- Closes the front of a 6 mm air cylinder, guides its rod and ends the outward stroke.
- Datum: a shoulder in the housing, y = 0, with y outwards (mm). Outside it the housing is 7.5 across, inside it 6.6.
- Rod: 2.96 diameter, steel.
- A soft ring on the rod, 5 across, must meet the cover at y = −4, with 135 N.
- In one of the two cylinders, air enters from the side through a 1 mm hole at y = −2 and must get past the cover.
- Seals: an O-ring 5.7 × 1 to the housing; a lip seal 3 × 5 × 1.8 on the rod, held from outside by a flat face at y = 5.
- Proof pressure 1.05 MPa.
- Needed: 4,000 a year.

Rod bore, lip seal and O-ring must share one axis, or the rod wears its seal on one side. So the cover is turned from 6061-T6 bar, with outside, bearing and pocket cut in one chucking. Anodising then gives the rod a hard surface to run on.

A nose 5 mm across reaches 4 mm inwards to set the stroke. It leaves a ring of 0.8 mm round itself, through which the air from the side hole flows. At the stop its end face sees 135 / 9.5 = 14 MPa.

The flange is 5 mm long and fits the housing with 0.08 mm of play. Its groove, 5.9 mm across the floor, presses the 1 mm cord into 0.8 mm. The lip seal has a 5 × 2 mm pocket in the outer end, 0.7 mm beyond the groove, so neither thins the other's wall. That leaves 7 mm of bore to guide the rod.

The part in OpenSCAD (millimetres):

```openscad
// Rod cover. z = 0 is the nose, which ends the stroke.

$fn = 96;
eps = 0.01;

stroke = 30;
edge_break = 0.2;
body_l = 63;  // length of the housing
gland_d = 7.5;
front_gland_l = 10;
rod_d = 3;
piston_y = 12;
piston_l = 3;
magnet_l = 2;
carrier_flange = 0.8;
hub_l = magnet_l + 0.2;
slip = 0.08;  // play of the flange in the housing, before coating
bumper_t = 1;
nose_d = 5;
cover_flange_l = 5;
cover_chamfer = 0.1;
o_groove_d = 5.9;
o_groove_w = 1.5;
o_groove_land = 0.8;
rod_seal_d = 5;
seal_pocket_l = 2;
shoulder_y = piston_y + piston_l + hub_l + carrier_flange;
cover_y = shoulder_y + bumper_t + stroke;
nose_l = body_l - front_gland_l - cover_y;
cover_l = nose_l + cover_flange_l;

// Cutter for a 90 degree chamfer, its wide end at z = 0.
module chamfer_mouth(d, width) {
    translate([0, 0, -width])
        cylinder(h = width + eps, r1 = d / 2, r2 = d / 2 + width + eps);
}

// Nose and flange, with the O-ring groove.
module body() {
    flange_r = (gland_d - slip) / 2;
    groove_z = nose_l + o_groove_land;

    rotate_extrude()
        polygon([
            [0, 0],
            [nose_d / 2 - edge_break, 0],
            [nose_d / 2, edge_break],
            [nose_d / 2, nose_l],
            [flange_r - cover_chamfer, nose_l],
            [flange_r, nose_l + cover_chamfer],
            [flange_r, groove_z],
            [o_groove_d / 2, groove_z],
            [o_groove_d / 2, groove_z + o_groove_w],
            [flange_r, groove_z + o_groove_w],
            [flange_r, cover_l - cover_chamfer],
            [flange_r - cover_chamfer, cover_l],
            [0, cover_l]
        ]);
}

module cover() {
    difference() {
        body();
        translate([0, 0, -eps])
            cylinder(h = cover_l + 2 * eps, d = rod_d);
        translate([0, 0, cover_l - seal_pocket_l])
            cylinder(h = seal_pocket_l + eps, d = rod_seal_d);
        translate([0, 0, cover_l])
            chamfer_mouth(rod_seal_d, edge_break);
    }
}

cover();
```
